This is the running surface of a free-turning conveyor roller; cartons and hard-edged totes roll on it.

- A plastic cap plugs each end. Its skirt is 47.1 mm in diameter and 12 mm deep, with small crush ribs that reach 47.5 mm across.
- The caps' rims, 49 mm across, seat on the end faces, 283 mm apart.
- Next to the rim each skirt has a groove, 0.5 mm deep at the rim and running out 2 mm further in. The part must lock into it, turn the cap, and hold it against 24 N of outward spring thrust and sideways pushes from cartons.
- Bearings in the caps are 275 mm apart. One carton can put 250 N anywhere along the length.
- Neighbouring rollers are at 62.5 mm pitch; leave 5 mm or more between them.
- Mass: 0.25 kg at most.
- Quantity: 32,000 a year, for dry rooms.

The caps ask for a 47 mm bore, so that their ribs crush and grip. With a 1.5 mm wall the outside is 50 mm, which leaves 12.5 mm between rollers. Bending hardly matters: 250 × 275 / 4 = 17,200 N mm over 2,690 mm³ is 6 MPa. Resistance to dents from tote edges is the open point, to be tested.

Aluminium 6063-T6 gives 175 g; the same tube in steel would weigh about 510 g. Drawn tube is ordered by its bore, because the press fit depends on it, and needs only sawing square to 283 mm and deburring inside and outside, as hands and cartons touch the outer edge.

Once both caps are in, the last 2 mm of each end is rolled inward by 0.5 mm, to 49 mm outside. The crimp fills the cap's groove and holds it against the spring without screws or glue. It also brings the tube's edge flush with the cap's rim, so cartons and hands meet no step.

The model, in build123d:

```python
"""Roller tube. Drawn tube, with its ends as crimped over the end caps."""

from build123d import *

TUBE_D = 50
TUBE_WALL = 1.5  # drawn tube, ordered by its bore (EN 754-7)
TUBE_BORE = TUBE_D - 2 * TUBE_WALL
TUBE_L = 283
CRIMP, CRIMP_L = 0.5, 2  # each end is rolled into the cap's groove

outside, bore, end = TUBE_D / 2, TUBE_BORE / 2, TUBE_L / 2
with BuildPart() as tube:
    with BuildSketch(Plane.XZ):
        Polygon((bore, 0), (outside, 0), (outside, end - CRIMP_L), (outside - CRIMP, end),
                (bore - CRIMP, end), (bore, end - CRIMP_L), align=None)
        mirror(about=Plane.XZ)
    revolve(axis=Axis.Z)

result = tube.part
```
